- This piece closes the motor side of a reducer's turning carrier and clamps a main bearing.
- Datum: main axis, and the ends of three posts on the other carrier half; depths toward the motor.
- Posts: sectors from 30 to 61 mm radius, 44 degrees wide, midway between the cranks.
- Main bearing inner ring: bore 140, ending at depth 14, then a 1 mm shim.
- Three crank bearing cups, 40 mm outside, depth 2.25 to 13.25, at 42 mm radius. Behind each, a 1 mm shim and a 1.75 mm circlip. Cups go in last, from the motor side.
- Central pinion: 33.25 mm across.
- Room: 168 mm across.
- Emergency stop: 1,960 N m into the posts, 19 kN on each cup. Tilting: 12.7 kN on the main bearing. Cup play shows as output backlash.
- The joint must open for service and close in the same place. 6,000 a year.

Half the stop torque has to cross three small faces, and the joint must repeat its position. Six M10 screws at 52 mm radius clamp it: about 36.5 kN each at 73 N m, which holds 1,710 N m at a friction of 0.15. Three 8 mm taper pins at 38 mm radius carry the remainder and bring the halves back to the same place.

The flange is C45, forged, turned on both sides and drilled. It is 25 mm thick, so screw heads sunk 12 mm still have 13 mm of steel beneath them. A 152 mm shoulder at depth 15 pushes the shim and bearing up.

The cup seats run right through, so the cups can be pressed in from the motor side after closing. They are 39.98 mm for a light press. These seats and the bearing seat are finished with the flange pinned to its own partner. The 36 mm centre bore clears the pinion by 1.4 mm all round.

The model, in OpenSCAD:

```openscad
/* Hold flange. The carrier's other half; it preloads the main bearings. Pin tapers, main seats and cup seats are finished with it screwed to its own output shaft.
Here z = 0 is the face toward the motor and z rises to the post ends at 25, so a depth in the brief is 25 - z. */

$fn = 192;
eps = 0.01;

CRANKS = 3;
CRANK_R = 42;
MID_Z = 37;  // the plane between the discs
STAGE_W = 11;  // the width of one eccentric
BAND_LO = MID_Z - STAGE_W;
CENTRE_D = 36;
EDGE = 0.5;
LEAD_IN = 1;
RELIEF_W = 2;
RELIEF_DEPTH = 0.2;
MAIN_TIGHT = 0.04;
CUP_TIGHT = 0.02;
DOWEL_TIGHT = 0.01;  // a taper pin is driven 0.5 past its first touch
MAIN_BORE = 140;
MAIN_W = 15;
TAPER_D = 40;
TAPER_W = 13.25;
INNER_SEAT_D = MAIN_BORE + MAIN_TIGHT;
CUP_SEAT_D = TAPER_D - CUP_TIGHT;
DISC_GAP = 1;
POST_Z = BAND_LO - DISC_GAP;
LANDS = [for (k = [0 : CRANKS - 1]) (k + 0.5) * 360 / CRANKS];
HOLD_D = 152;
SHIM_T = 1;  // picked from ground grades, to preload the main bearings and leave the cranks no end play
HOLD_SHOULDER = BAND_LO - MAIN_W - SHIM_T;
SCREW_R = 52;
SCREW_ANGLES = [-11, 11];
SCREW_HOLE = 11;
SCREW_SINK_D = 17.5;
SCREW_SINK = 12;
// ISO 8736
DOWEL_R = 38;
DOWEL_D = 8;
DOWEL_L = 30;
DOWEL_Z = 8;
DOWEL_TAPER = 1 / 50;
DOWEL_ACCESS = 9;
WASHER_T = 1;
CONE_Z = STAGE_W + WASHER_T;  // from here on, heights on the crankshaft count from the plane between its eccentrics
CUP_Z = CONE_Z + TAPER_W;
// DIN 472, 40
RING_T = 1.75;
RING_GROOVE_D = 42.5;
RING_GROOVE_W = 1.85;
LOWER_RING_Z = MID_Z - CUP_Z - SHIM_T - RING_T;
LOWER_GROOVE_Z = LOWER_RING_Z;

// Places at the radius r on each of the three lands between the cranks.
module on_lands(r, angles = [0])
    for (land = LANDS, a = angles)
        rotate(land + a) translate([r, 0, 0]) children();

// The outline through corners [r, z]; a third number chamfers that corner.
function chamfered(corners) =
    let (n = len(corners))
    [for (k = [0 : n - 1])
        let (c = corners[k], p = [c[0], c[1]])
        each len(c) < 3 ? [p] :
            [for (j = [k + n - 1, k + 1])
                let (q = corners[j % n], end = [q[0], q[1]])
                p + (end - p) * c[2] / norm(end - p)]];

// The section of a groove that runs from z up, in a shaft or in a bore.
module groove(seat_d, root_d, z, width) {
    mouth = seat_d / 2 + sign(seat_d - root_d) * EDGE;
    polygon([[root_d / 2, z], [mouth, z], [mouth, z + width], [root_d / 2, z + width]]);
}

// Of a taper pin's hole, at the height z.
function dowel_radius(z) = (DOWEL_D - DOWEL_TIGHT + (DOWEL_Z + DOWEL_L - z) * DOWEL_TAPER) / 2;

// The seat of a tapered bearing's cup, M6, with its circlip groove and a lead-in at both ends.
module cup_bore(low, high, groove_z) {
    r = CUP_SEAT_D / 2;
    rotate_extrude() {
        polygon([
            [0, low - eps], [r + EDGE + eps, low - eps], [r, low + EDGE],
            [r, high - EDGE], [r + EDGE + eps, high + eps], [0, high + eps]]);
        groove(CUP_SEAT_D, RING_GROOVE_D, groove_z, RING_GROOVE_W);
    }
}

// A hole from the face z = 0 up, with a chamfered mouth.
module chamfered_hole(d, depth) {
    translate([0, 0, -eps]) {
        cylinder(d = d, h = depth + eps);
        cylinder(r1 = d / 2 + EDGE + eps, r2 = d / 2, h = EDGE + eps);
    }
}

module screw_hole() {
    chamfered_hole(SCREW_SINK_D, SCREW_SINK);
    translate([0, 0, -eps]) cylinder(d = SCREW_HOLE, h = POST_Z + 2 * eps);
}

module dowel_hole() {
    chamfered_hole(DOWEL_ACCESS, DOWEL_Z);
    translate([0, 0, DOWEL_Z - eps])
        cylinder(r1 = dowel_radius(DOWEL_Z - eps), r2 = dowel_radius(POST_Z + eps), h = POST_Z - DOWEL_Z + 2 * eps);
}

HOLD_SECTION = [
    [CENTRE_D / 2, 0, EDGE], [HOLD_D / 2, 0, LEAD_IN], [HOLD_D / 2, HOLD_SHOULDER, EDGE],
    [INNER_SEAT_D / 2, HOLD_SHOULDER], [INNER_SEAT_D / 2, POST_Z, LEAD_IN], [CENTRE_D / 2, POST_Z, EDGE]];

module flange() {
    difference() {
        rotate_extrude() difference() {
            polygon(chamfered(HOLD_SECTION));
            groove(MAIN_BORE, MAIN_BORE - 2 * RELIEF_DEPTH, HOLD_SHOULDER, RELIEF_W);
        }
        for (k = [0 : CRANKS - 1])
            rotate(k * 360 / CRANKS) translate([CRANK_R, 0, 0])
                cup_bore(0, POST_Z, LOWER_GROOVE_Z);
        on_lands(SCREW_R, SCREW_ANGLES) screw_hole();
        on_lands(DOWEL_R) dowel_hole();
    }
}

flange();
```
